- Outer joint of a robot hand's thumb, which closes on the fingers.
- Datum: the knuckle's axis, along y. The thumb points to −z and grips towards −x.
- Drive head, standing inside the knuckle: 15 mm across, y −3.5 to 3.5, with a small stud out to y = 5.3.
- A 4 mm square key, 18 mm long, brings the torque out on both sides. On each of its ends sits a steel lever, 2 mm thick and 11 mm wide, with a 6.5 mm hole 15 mm towards the tip.
- Rubber grip pad, 14 × 8 × 2 mm, 44 mm from the axis.
- Motion: 0 to 70 degrees. The part that holds the drive ends 10 mm above the axis.
- Torque: 2 N m peak, which is 45 N at the pad; 5 N m held when locked.
- 200 a year, indoors.

The hard point is getting torque from a small steel key into a digit. Held only by the 8.6 mm of nylon beside the drive, the key's corners would press on it with some 110 MPa at 5 N m, about twice what PA12 stands. So the thumb has a 2 mm deep recess on each side for a steel lever, with a 6.3 mm peg that fits the lever's hole. At 15 mm the two pegs share 333 N, about 13 MPa each.

The knuckle is 18 mm wide and 17 mm deep. A channel from y = −3.8 to 5.6 straddles the drive head and its stud.

From there a rounded body tapers to the tip, 56 mm out, with a flat seat for the pad. Powder printing in PA12 makes this shape, with its channel and recesses, without a mould that 200 pieces a year would not repay.

The thumb's front comes forward towards the tip, and the pad's seat leans with it by 6 degrees, which puts the nylon tip 0.7 mm behind the rubber's face. On a seat parallel to z the tip would stand 0.6 mm in front of the rubber, and on one that leans 6 degrees the other way 1.8 mm, so a flat object would rest on the tip.

The part in CadQuery (millimetres):

```python
"""Thumb."""

import math
import cadquery as cq

FINGER_DRIVE = dict(square=4)
KNUCKLE_LEVER = dict(t=2, width=11, reach=15, hole=6.5, play=0.2)  # steel, let into a digit's sides: it spreads the key's torque in the nylon
PAD = (14, 8, 2)  # rubber
THUMB_PAD = cq.Plane(origin=(-8.4, 0, -44), xDir=(0, 0, 1), normal=(-1, 0, 0))
THUMB_PAD_TILT = 6  # the thumb's leans with its front, so that the tip stays behind the rubber
KEY_SEAT = FINGER_DRIVE["square"] + 0.1
FINGER_HALF = 9
FINGER_CHANNEL = (-3.8, 5.6)
FINGER_R = 8.5


def rounded_rect(z, x0, x1, y0, y1, r):
    k = r * (1 - math.sqrt(0.5))
    return (
        cq.Workplane("XY", origin=(0, 0, z))
        .moveTo(x0, y0 + r)
        .threePointArc((x0 + k, y0 + k), (x0 + r, y0))
        .lineTo(x1 - r, y0)
        .threePointArc((x1 - k, y0 + k), (x1, y0 + r))
        .lineTo(x1, y1 - r)
        .threePointArc((x1 - k, y1 - k), (x1 - r, y1))
        .lineTo(x0 + r, y1)
        .threePointArc((x0 + k, y1 - k), (x0, y1 - r))
        .close()
        .val()
    )


def rounded_loft(*rows):
    """A smooth body through rounded rectangles (z, x0, x1, y0, y1, corner radius)."""
    return cq.Workplane(obj=cq.Solid.makeLoft([rounded_rect(*row) for row in rows]))


def lever_seat(side):
    """With a peg for the lever's tail."""
    s = KNUCKLE_LEVER
    width = s["width"] + 2 * s["play"]
    start = FINGER_HALF - s["t"]
    return (
        cq.Workplane("XZ", origin=(0, side * start, 0))
        .center(0, -s["reach"] / 2)
        .slot2D(s["reach"] + width, width, 90)
        .moveTo(0, -s["reach"] / 2)
        .circle((s["hole"] - s["play"]) / 2)
        .extrude(-side * (2 * FINGER_HALF - start))
    )


thumb = rounded_loft(
    (-56, -11, -4, -4, 4, 3),
    (-48, -10, 2, -7, 7, 5),
    (-30, -8, 8, -9, 9, 6),
    (-8, -9, 9, -9.5, 9.5, 5),
)

knuckle = (
    cq.Workplane("XZ")
    .center(0, -6)
    .slot2D(12 + 2 * FINGER_R, 2 * FINGER_R, 90)
    .extrude(FINGER_HALF, both=True)
)
thumb = thumb.union(knuckle)

channel = cq.Workplane("XY").box(
    24, FINGER_CHANNEL[1] - FINGER_CHANNEL[0], 21.5, centered=False
).translate((-12, FINGER_CHANNEL[0], -9.5))
thumb = thumb.cut(channel)

thumb = thumb.cut(cq.Workplane("XY").box(KEY_SEAT, 2 * FINGER_HALF, KEY_SEAT))

for side in (-1, 1):
    thumb = thumb.cut(lever_seat(side))

pad_seat = (
    cq.Workplane(THUMB_PAD)
    .transformed(rotate=(0, THUMB_PAD_TILT, 0))
    .rect(PAD[0] + 0.6, 20)
    .extrude(6)
)
thumb = thumb.cut(pad_seat)

result = thumb
```
